A folding crank handle turns on this pin, in the fork of the socket that drives a vise's screw.

- Both cheeks of the fork are about 6 mm thick, 14 mm apart and 26 mm over the outside, which is round. The handle's tongue between them is 13.8 mm thick.
- An 8 mm reamed hole runs through all three.
- The handle must swing freely by hand, and the pin must neither work its way out nor scratch a hand.
- Cranking tilts the tongue in the fork with up to 54 N m, about an axis square to the pin.
- It is fitted once, from one side, and sees oil and chips. Quantity: 5,000 a year.

One end has to grip while the rest lets the handle turn. The pin is therefore 7.95 mm along most of its length, and 8.04 mm over a knurl 5 mm long at the end that goes in last. The knurl bites in one cheek only, and the plain part slides through the other cheek and the tongue without being forced.

If the pin alone takes the tilt, each cheek holds it with 54 / 0.020 = 2.7 kN, or 54 MPa in shear, so C45 turned from bar is strong enough.

At 24 mm long it ends inside the fork's round outside, where no hand can catch on it. Both ends have 0.6 mm chamfers: the one on the plain end leads it in, and the one on the knurled end takes off the sharp corner.

The part in CadQuery (millimetres):

```python
"""Hinge pin."""

import cadquery as cq

pin_d = 8
pin_l = 24
pin_edge = 0.6
pin_play, knurl_l, knurl_tight = 0.05, 5, 0.04  # the pin is knurled in the near cheek and slides in the rest

pin = (
    cq.Workplane("XY", origin=(0, 0, -pin_l / 2))
    .circle((pin_d - pin_play) / 2)
    .extrude(pin_l - knurl_l)
    .faces(">Z")
    .workplane()
    .circle((pin_d + knurl_tight) / 2)
    .extrude(knurl_l)
    .faces("<Z or >Z")
    .edges()
    .chamfer(pin_edge)
)

result = pin
```
